Small diaphragm pumps of 430 g stand side by side, 130 mm apart, on a sheet-steel deck inside an instrument, and each must come off from above although its own four M3 threads open downward. From the pump's centre, those threads lie on 25.7 mm across by 18.9 mm along, the 31 mm wide motor runs to the rear just above the pump's foot plane, and the deck offers two M4 threads 62 mm to the rear, 24 mm to either side, and 7 mm holes under the four pump screws. The pumps vibrate at 50 Hz, the surroundings are normally dry, with some vapour, and 720 of these carriers are needed a year.

The pump is screwed to this plate on the bench, from below, and the plate is then screwed to the deck from above. Only the two rear screws hold it to the deck.

The plate is a T. A 34 mm wide tongue carries the pump, and a 64 × 20 mm bar at the rear reaches out past the motor. At 24 mm from the centre line, the M4 heads stand clear of the motor's side at 15.5 mm, so a straight key reaches them.

The four M3 heads hang below the plate and drop into the deck's 7 mm holes. They locate the front end, which has no screws of its own.

Flat galvanised sheet of 1.52 mm is enough, since the plate lies on the deck and doesn't span anything. It is laser-cut in one step, with 3.4 and 4.5 mm clearance holes and 3 mm corners.

The part in build123d (millimetres):

```python
"""Pump sole. The heads of the pump's own screws hang under it, and find its place in the deck's holes.

The pump's centre is at x = 0, y = 38; y runs to the rear, and z = 0 is the deck's upper face.
"""

from build123d import *

CLEAR_M3 = 3.4
CLEAR_M4 = 4.5
SHEET = 1.52  # thickness of the plate
PUMP_Y = 38
PUMP_HOLES = (25.7, 18.9)
SOLE_W, SOLE_FRONT, SOLE_BAR_W, SOLE_BAR_D, SOLE_SCREW_X, SOLE_SCREW_Y, SOLE_R = 34, 22, 64, 20, 24, 100, 3  # each pump's sole plate is screwed down from above
DOWN = (Align.CENTER, Align.CENTER, Align.MAX)


def bore(d, depth):
    """A flat-bottomed hole, down from the present locations."""
    Cylinder(d / 2, depth, align=DOWN, mode=Mode.SUBTRACT)


def sole_outline():
    with BuildSketch() as outline:
        with Locations((0, SOLE_FRONT)):
            Rectangle(SOLE_W, SOLE_SCREW_Y - SOLE_FRONT, align=(Align.CENTER, Align.MIN))
        with Locations((0, SOLE_SCREW_Y)):
            Rectangle(SOLE_BAR_W, SOLE_BAR_D)
        fillet(outline.vertices(), SOLE_R)
    return outline.sketch


with BuildPart() as sole:
    extrude(sole_outline(), SHEET)
    with Locations((0, PUMP_Y, SHEET)), GridLocations(*PUMP_HOLES, 2, 2):
        bore(CLEAR_M3, SHEET)
    with Locations((0, SOLE_SCREW_Y, SHEET)), GridLocations(2 * SOLE_SCREW_X, 0, 2, 1):
        bore(CLEAR_M4, SHEET)

result = sole.part
```
